- Through this piece a hydraulic cylinder tilts the head of a glass lifter.
- Datum: the centre and back face of the head's steel plate, a 424 mm disc 12.7 mm thick, with a window that reaches down to 65 mm below the centre.
- The cylinder's pin lies 99 mm below the centre and 17.5 mm behind the back face, and points sideways. It has a spigot of 15.9 mm, 12 mm long, and a 28 mm collar that seats 186 mm from the centreline.
- Force: 7.8 kN in use and 11.3 kN at the relief valve, across the pin, 26 mm beyond the collar's seat. It acts 12 degrees off the plate's face when the head is upright, and square to the plate when the head is flat.
- When the head is flat, the mast's underside is 43 mm from the plate's back face.
- The head is a weldment, used outdoors.
- Quantity: 60 a year.

At 99 mm below the centre the disc reaches about 187 mm sideways, just past the collar's seat. The lever can therefore lie on the plate along nearly its whole length and needs no free arm. A sawn S355 flat bar, 35 × 50 × 120 mm, is enough.

Its 35 mm depth puts the pin in the middle of the end face, 17.5 mm off the plate. It leaves 3.5 mm beside the 28 mm collar for a weld, and 8 mm to the mast when the head is flat. With the head upright, the 50 mm height faces the load: 11,300 N × 26 mm / 14,580 mm³ is about 20 MPa at the end. With the head flat, the 35 mm depth does: 11,300 N × 26 mm / 10,210 mm³ is about 29 MPa. In between, the corners see up to 35 MPa, a tenth of S355's yield. The 120 mm length spreads the cylinder's sideways offset over long welds.

The spigot's hole is drilled 16 mm wide and 14 mm deep, so the collar seats before the spigot bottoms.

CAD program (CadQuery, mm):

```python
"""Lever.

The origin is the middle of the bar. x points away from the plate, whose back face
is at x = -17.5; y points up, and z sideways to the pin's end. The plate's centre
is at y = 99, z = -126.
"""

import cadquery as cq

LEVER = (35, 50)
LEVER_LONG = 120
SPIGOT_D = 16
SPIGOT_LONG = 12

result = (
    cq.Workplane("XY")
    .box(*LEVER, LEVER_LONG)
    .faces(">Z")
    .workplane()
    .hole(SPIGOT_D, SPIGOT_LONG + 2)
)
```
